Inside a motor housing, this piece carries the rear bearing, with the encoder and terminals on its back. 2,500 a year. Datum: axis, y up, and the housing's four seats; rearward positive.

- Housing: 168.4 mm bore; M5 threads on 189 mm at 60, 150, 240 and 330 degrees, in 12 mm wide pockets.
- Bearing: 62 mm outside, -16 to 0, 0.56 kN. It must slide as the housing grows, without creeping round. A wave spring 2.8 mm high sits behind it.
- A 30 mm mandrel passes the centre at assembly.
- Encoder: M3 at 90 and 270 degrees on 92 mm, height 8.
- Terminal block: M3 at (47.5, -4) and (61.5, -4), height 8.
- Earth screw and wire clip: M5 at (-34, 44) and (-67, 14), height 12.
- Leads pass 71.2 mm out at 255, 285 and 315 degrees, a plug 50 mm out at 210 degrees, and connector leads above y = 58 between x = -41 and 33.
- In front, the winding's potting fills a ring from 89 to 156 mm across up to height 1.5. Its 9 mm collars round the three leads reach 4.5, and the plug's socket, 6.6 x 7.8 mm, reaches 9.

So many seats, bosses and openings at different heights would be slow to mill, so I die-cast it in A380 and machine only the turned seats, the O-ring groove and the screw holes.

A 4 mm web joins a hub of 74 mm to a rim inside the housing. Four ribs run from the hub to the ears that take the screws. The spigot is 168.38 mm. It is turned in one chucking with the ear faces, the bearing seat and the 30 mm guide, so bearing and mandrel share the housing's axis.

The bearing seat is 62.02 mm, which lets the outer ring slide. A groove of 64.5 mm holds a 1.5 mm O-ring, squeezed to 1.25 mm, that stops it creeping. The seat's floor lies at 2.8 mm, where the spring is at its working height.

One curved window passes the three leads and a round one the plug. A notch open to the rim clears the connectors' leads. Raised bosses bring each screw to its height.

The model, in build123d:

```python
"""Rear shield."""

import math
from build123d import *

STOCK = 0.6
DRAFT = 2
SHUT_OFF = 4  # the draft where one die half shuts on the other
LEAD_IN = 0.5
SPIGOT_PLAY = 0.02  # JS6 / js6, in the housing: this fit centres the rotor's rear end in the stator
HALF = 91.5  # from the axis to the housing's flat sides
SHIELD_SCREWS = [60, 150, 240, 330]
SHIELD_CIRCLE = 189
CLEARANCE = {3: 3.4, 4: 4.5, 5: 5.5, 6: 6.6}
REAR_BEARING = (30, 62, 16, 9.5, 9)  # 6206
REAR_BEARING_AT = 266
WAVE_AT = REAR_BEARING_AT + REAR_BEARING[2]
WAVE_HIGH = 2.8
TEETH = 12
TOOTH_ANGLE = 360 / TEETH
RING_T = 1
TERMINAL_R = 68
POWER_LEAD = 4.4
LEAD_R = TERMINAL_R + RING_T + POWER_LEAD / 2
PHASES = [240, 270, 300]  # the first tooth of U, V and W
LEAD_ANGLES = [a + TOOTH_ANGLE / 2 for a in PHASES]
SWITCH_TEETH = [180, 210, 240]
THERMAL_R = 50
SHIELD_D, SHIELD_PLAY, SHIELD_RIM_INNER = 168.4, SPIGOT_PLAY, 160
SHIELD_AT = 282  # the face of its ears, from which its heights count
SHIELD_HUB, SHIELD_RIM, SHIELD_WEB, SHIELD_BACK, ENCODER_SEAT, EARTH_SEAT = -17.5, -6, 3, 7, 8, 12
SHIELD_FLOOR = round(WAVE_AT + WAVE_HIGH - SHIELD_AT, 1)
SHIELD_HUB_D, SHIELD_FLOAT = 74, 0.02
GUIDE_D = 30  # H8, for the mandrel that leads the rotor in
CREEP_GROOVE_D = 64.5
CREEP_GROOVE_W = 2
CREEP_GROOVE = -9
SHIELD_EAR_W = 11
SHIELD_RIB_W, SHIELD_RIB_H = 3.5, 4
WINDOW_W, THERMAL_WINDOW = 13, 14
WAY_NOTCH = (-41, 33, 58)  # open to the rim under both connectors: its sides and its floor
EARTH_HOLE = (-34, 44)
EARTH_BOSS = 11
EARTH_CORE = 3.6
BLOCK_X, BLOCK_Y = 54.5, -4
BLOCK_PITCH = 14
BLOCK_L = 41
BLOCK_W = 25
WIRE_CLIP_X, WIRE_CLIP_Y = -56, 14
WIRE_CLIP_ARM = 11
ENCODER_TURN = 90
ENCODER_CIRCLE, ENCODER_BOSS = 92, 8
ON_BASE = (Align.CENTER, Align.CENTER, Align.MIN)


def polar(r, angle):
    return r * math.cos(math.radians(angle)), r * math.sin(math.radians(angle))


def ring_of(circle, angles):
    return [polar(circle / 2, a) for a in angles]


def outline(corners):
    """A sketch from corners (x, y) or (x, y, radius)."""
    area = sum(a[0] * b[1] - a[1] * b[0] for a, b in zip(corners, [*corners[1:], corners[0]]))
    with BuildSketch() as sketch:
        Polygon(*[c[:2] for c in corners[:: 1 if area > 0 else -1]], align=None)
        for x, y, radius in (c for c in corners if len(c) > 2):
            fillet(sketch.vertices().sort_by_distance((x, y, 0))[0], radius)
    return sketch.sketch


def section(corners):
    """Half a section, (r, z) or (r, z, radius), to revolve about z."""
    return Plane.XZ * outline(corners)


def lean(depth):
    return depth * math.tan(math.radians(DRAFT))


ENCODER_HOLES = ring_of(ENCODER_CIRCLE, [ENCODER_TURN, ENCODER_TURN + 180])
BLOCK_HOLES = [(BLOCK_X + side * BLOCK_PITCH / 2, BLOCK_Y) for side in (-1, 1)]
WIRE_CLIP_HOLE = (WIRE_CLIP_X - WIRE_CLIP_ARM, WIRE_CLIP_Y)


def way_notch():
    """Lets the connectors' leads in behind the shield, and the shield out past them."""
    left, right, floor = WAY_NOTCH
    front = SHIELD_RIM - STOCK
    with BuildPart() as notch:
        extrude(Pos(0, 0, front) * outline([(left, floor, 6), (right, floor, 6), (right, HALF), (left, HALF)]), amount=SHIELD_BACK - front, taper=-SHUT_OFF)
    return notch.part


def shield_casting():
    """Carries the rear bearing and the encoder; the face of its four ears is z = 0"""
    front, ear, hub_front, floor = SHIELD_RIM - STOCK, -STOCK, SHIELD_HUB - STOCK, SHIELD_FLOOR - STOCK
    rim, inner, hub, bore = SHIELD_D / 2 + STOCK, SHIELD_RIM_INNER / 2, SHIELD_HUB_D / 2, REAR_BEARING[1] / 2 - STOCK
    clear, web, back, guide = SHIELD_D / 2 - 1, SHIELD_WEB, SHIELD_BACK, GUIDE_D / 2 - STOCK
    with BuildPart() as casting:
        revolve(section([
            (rim, front), (rim + lean(ear - front), ear), (clear, ear), (clear - lean(back - ear), back, 1.5),
            (guide, back), (guide - 2 * lean(back - floor), floor), (bore - lean(floor - hub_front), floor, 1), (bore, hub_front),
            (hub - lean(web - hub_front), hub_front), (hub, web, 2), (inner - 2 * lean(web - front), web, 1.5), (inner, front)]), Axis.Z)
        # four ears, each with a rib from the hub
        with BuildSketch(Plane.XY.offset(ear)):
            with PolarLocations(SHIELD_CIRCLE / 2 - 4, 4, SHIELD_SCREWS[0]):
                SlotCenterToCenter(8, SHIELD_EAR_W)
        extrude(amount=back - ear, taper=DRAFT)
        with BuildSketch(Plane.XY.offset(back - 1)):
            with PolarLocations((hub + inner) / 2 - 1, 4, SHIELD_SCREWS[0]):
                SlotOverall(inner - hub + 4, SHIELD_RIB_W)
        extrude(amount=SHIELD_RIB_H + 1, taper=2 * DRAFT)
        # seats for the encoder's tabs and the terminal block, bosses for the earth screw and the wire clip
        with BuildSketch(Plane.XY.offset(ENCODER_SEAT)):
            with Locations(*ENCODER_HOLES):
                Circle(ENCODER_BOSS / 2)
            with Locations((BLOCK_X, BLOCK_Y)):
                RectangleRounded(BLOCK_L - 4, BLOCK_W - 10, 3)
        extrude(amount=web + 1 - ENCODER_SEAT, taper=-2 * DRAFT)
        with BuildSketch(Plane.XY.offset(EARTH_SEAT)):
            with Locations(EARTH_HOLE, WIRE_CLIP_HOLE):
                Circle(EARTH_BOSS / 2)
        extrude(amount=web + 1 - EARTH_SEAT, taper=-DRAFT)
        with BuildSketch(Plane.XY.offset(EARTH_SEAT)):
            with Locations(EARTH_HOLE, WIRE_CLIP_HOLE):
                Circle(EARTH_CORE / 2)
        extrude(amount=web + 2 - EARTH_SEAT, taper=DRAFT, mode=Mode.SUBTRACT)
        # windows for the winding's three leads and the thermal switches' socket
        with BuildSketch(Plane.XY.offset(web)):
            SlotArc(Edge.make_circle(LEAD_R, start_angle=LEAD_ANGLES[0], end_angle=LEAD_ANGLES[-1]), WINDOW_W)
            with Locations(polar(THERMAL_R, SWITCH_TEETH[1])):
                Circle(THERMAL_WINDOW / 2)
        extrude(amount=back - web, taper=-2 * DRAFT, mode=Mode.SUBTRACT)
        add(way_notch(), mode=Mode.SUBTRACT)
    return casting.part


spigot, bore, guide = (SHIELD_D - SHIELD_PLAY) / 2, (REAR_BEARING[1] + SHIELD_FLOAT) / 2, GUIDE_D / 2
middle, far, ahead = SHIELD_HUB_D / 2 + 10, SHIELD_CIRCLE, 2 * SHIELD_HUB
with BuildPart() as shield:
    add(shield_casting())
    # the mandrel's guide, bearing seat, spigot and the ears' faces, turned in one chucking
    revolve(section([
        (0, ENCODER_SEAT), (guide, ENCODER_SEAT), (guide, SHIELD_FLOOR + LEAD_IN), (guide + LEAD_IN, SHIELD_FLOOR),
        (bore, SHIELD_FLOOR), (bore, SHIELD_HUB + LEAD_IN), (bore + LEAD_IN, SHIELD_HUB), (middle, SHIELD_HUB), (middle, SHIELD_RIM),
        (spigot - LEAD_IN, SHIELD_RIM), (spigot, SHIELD_RIM + LEAD_IN), (spigot, 0), (far, 0), (far, ahead), (0, ahead)]), Axis.Z, mode=Mode.SUBTRACT)
    with Locations((0, 0, CREEP_GROOVE)):
        Cylinder(CREEP_GROOVE_D / 2, CREEP_GROOVE_W, align=ON_BASE, mode=Mode.SUBTRACT)
    for d, holes in ((CLEARANCE[5], ring_of(SHIELD_CIRCLE, SHIELD_SCREWS)), (3, ENCODER_HOLES + BLOCK_HOLES), (5, [EARTH_HOLE, WIRE_CLIP_HOLE])):
        with Locations(*holes):
            Hole(d / 2)

result = shield.part
```
